Balls queue up behind the two throwing wheels of a training robot. A pair of these, facing each other, must hold the foremost ball at least 5 mm short of the wheels' grip until the feeder pushes it through; then they have to give way.

Datum: the balls' axis, with z = 0 at the seats and forward positive. Each seat is a small post 41 mm from the axis, with a 1.7 mm pilot hole and a notch 5.2 mm wide that points at the axis. The ball is 40 mm and weighs 2.7 g. The wheels are 55 mm across, with their axes at z = 33, 45.5 mm to each side. The way behind z = 1 is a 43 mm bore; ahead of it a gap is open toward your posts.

The barrel may point 20° down. The ball must not be scratched. Two in each robot, 8,000 a year.

Where does the grip begin? The ball touches the treads when its centre is sqrt(47.5² - 45.5²) = 13.6 mm behind the wheels' axes, at z = 19.4.

Each stop is a strip of 0.2 mm spring steel, 5 mm wide to suit the notch. Its foot runs 12.5 mm from the screw toward the axis, then bends forward by 60° into a leg of 19.5 mm. The rounded tip ends 17.7 mm from the axis at z = 17.5, so the pair leaves about 35.5 mm. A 40 mm ball rests there with its centre at z = 8.2, 11 mm short of the grip.

To let the ball pass, each tip moves out by 2.3 mm. Even if only the leg bent, its stress would be 1.5 x 190,000 x 0.2 x 2.65 / 19.5² = 400 MPa, low for this steel. The push is a fraction of a newton, still far more than the ball's weight.

Laser cutting and forming need no blanking die. But the ball slides over the tip's cut edge, not over the flat of the leg, and an edge left square from the laser can scratch it. So the blanks are tumbled before forming, until the tip's edges are free of burrs and rounded to at least 0.05 mm. The program draws them square and gives the rounding as a note.

CAD program (CadQuery, mm):

```python
"""Ball stop."""

import math
import cadquery as cq

SMALL_CLEAR = 2.5
LEAF_T = 0.2
LEAF_BEND = 1
LEAF_FOOT = (4, 6)
STOP_LEAF = (5, 12.5, 60, 19.5)


def leaf(wide, back, foot, angle, length):
    """A strip of spring steel about its screw, bent up at the end of its foot."""
    t, half = LEAF_T, wide / 2
    sin, cos = math.sin(math.radians(angle)), math.cos(math.radians(angle))
    inner, outer = LEAF_BEND, LEAF_BEND + t
    strip = (
        cq.Workplane("XZ")
        .moveTo(-back, 0)
        .lineTo(foot, 0)
        .tangentArcPoint((foot + outer * sin, outer - outer * cos), relative=False)
        .polarLine(length, angle)
        .polarLine(t, angle + 90)
        .lineTo(foot + inner * sin, outer - inner * cos)
        .tangentArcPoint((foot, t), relative=False)
        .lineTo(-back, t)
        .close()
        .extrude(half, both=True)
    )
    strip = strip.edges("|Z").fillet(2)
    strip = strip.faces(">Z").edges("not |Y").fillet(half - 0.5)
    return strip.cut(cq.Workplane("XY").circle(SMALL_CLEAR / 2).extrude(t))


def make_ball_stop():  # the blank is tumbled before forming: tip free of burrs, its edges rounded to at least 0.05
    return leaf(STOP_LEAF[0], LEAF_FOOT[0], *STOP_LEAF[1:])


result = make_ball_stop()
```
